Each coil of a flat twelve-coil stator is wound on a former, which stays inside it for good. We need 36,000 formers a year.

The coil is 13 mm wide and 9.5 mm high. Coils stand every 30° round the stator's axis, must keep 2 mm apart for resin, and may reach from 50 to 103 mm radius. Their legs should lie under magnets that span 55 to 100 mm.

The stator is cast in resin, 13.5 mm thick, with 2 mm over the coils on each face. During casting the former stands on a peg of the mould and must keep its coil at the right height and place. It stays in a winding that runs hot.

The former takes winding tension and later heat, so it is moulded in phenolic, which doesn't soften.

Its outline follows from the coil. Taking 13 mm of winding off the radial room leaves 63 to 90 mm, a length of 27 mm. Across, each side gives up 13 mm of coil and 1 mm of resin to the sector's edge. That leaves a wedge 4.8 mm wide at the inner end and 19.2 mm at the outer, measured on the larger, lower face. Corners of 3 mm radius let the wire bend without a kink.

It is 13.5 mm tall, the full thickness of the stator, so the mould's two faces fix its height and the coil glued to it can't sink.

The middle is open for the peg. The wall is an even 2 mm, and inside and outside lean the same way by 1°, so the part leaves its mould and slips easily onto a tapered peg.

The part in FreeCAD (millimetres):

```python
"""Coil former. Sits on a peg of the stator's mould and spans its faces, so that the coil can neither sink nor wander"""

import FreeCAD as App
import Part
from FreeCAD import Vector
from math import atan2, cos, degrees, radians, tan

DRAFT = 1
COILS = 12
COIL_H, COIL_LEG = 9.5, 13  # 8 layers of 6 turns; IEC 60317 grade 1 wire is 1.57 over its enamel at most
RESIN, EYE_IN, EYE_OUT, FORMER_WALL = 2, 63, 90, 2
COIL_STEP = 360 / COILS
STATOR_Z = COIL_H / 2 + RESIN


def wedge(near, far, narrow, wide, corner):
    """A trapezium along x, from its half widths."""
    slope = atan2(wide - narrow, far - near)
    near_y = narrow + corner * tan(slope) - corner / cos(slope)
    far_y = wide - corner * tan(slope) - corner / cos(slope)
    turn = degrees(slope)
    arcs = [
        Part.makeCircle(corner, Vector(x, y, 0), Vector(0, 0, 1), start, end)
        for x, y, start, end in (
            (near + corner, -near_y, 180, 270 - turn),
            (far - corner, -far_y, 270 - turn, 360),
            (far - corner, far_y, 0, 90 + turn),
            (near + corner, near_y, 90 + turn, 180),
        )
    ]
    edges = []
    for arc, following in zip(arcs, arcs[1:] + arcs[:1]):
        side = Part.makeLine(arc.valueAt(arc.LastParameter), following.valueAt(following.FirstParameter))
        edges += [arc, side]
    return Part.Wire(edges)


def coil_eye(inset):
    half = radians(COIL_STEP / 2)
    near, far = EYE_IN + inset, EYE_OUT - inset
    narrow, wide = [x * tan(half) - (COIL_LEG + RESIN / 2 + inset) / cos(half) for x in (near, far)]
    return wedge(near, far, narrow, wide, 3 - inset)


def eye_post(inset):
    """The eye drawn upward, narrowed by the draft."""
    height = 2 * STATOR_Z
    bottom = coil_eye(inset).translated(Vector(0, 0, -STATOR_Z))
    top = coil_eye(inset + height * tan(radians(DRAFT))).translated(Vector(0, 0, STATOR_Z))
    return Part.makeLoft([bottom, top], True, True)


outside, inside = eye_post(0), eye_post(FORMER_WALL)
former = outside.cut(inside)

result = former
Part.show(result)
```
